Three end stops in each machine hold a rubber buffer with an M6 stud, 6 mm long. I want one part for all three places, so 450 a year.

Two stand on a vertical stainless steel wall. There the buffer's axis is horizontal, parallel to the wall and 12.5 mm from it. They sit in a gap 51 mm high and 28.5 mm deep, between passing guide blocks, with the axis 16.5 mm above the bottom of the gap. Each may take 1,200 N along the buffer.

The third stands on a stainless steel column, with the buffer's axis vertical and 33.5 mm from the column's face. It takes 1,000 N downward if the lift runs into its end. All three places are covered, but damp and greasy.

A plain rectangle can serve both mountings if its hole suits two different edges. I make it 25 x 44 mm, with an M6 thread on the centreline, 10.5 mm from one end. Welded along its long edge, it holds the buffer 12.5 mm from the wall. Welded by its far end, it reaches 44 - 10.5 = 33.5 mm.

The column position sets the thickness. There 1,000 x 33.5 / (25 x 8² / 6) = 126 MPa at the root with 8 mm plate. With 6 mm it would be 223 MPa, about the yield point of stainless 304. The wall position sees only 32 MPa.

The 44 mm length fits the 51 mm gap, and 25 mm leaves 3.5 mm to the passing parts. It is laser cut, then drilled and tapped.

CAD program (CadQuery, mm):

```python
"""Stop lug."""

import cadquery as cq

LUG_T = 8
LUG_WIDE = 25
LUG_LONG = 44
LUG_HOLE = 10.5

result = (
    cq.Workplane("XY")
    .box(LUG_WIDE, LUG_T, LUG_LONG, centered=(True, False, False))
    .faces("<Y")
    .workplane(origin=(0, 0, LUG_HOLE))
    .hole(6)
)
```
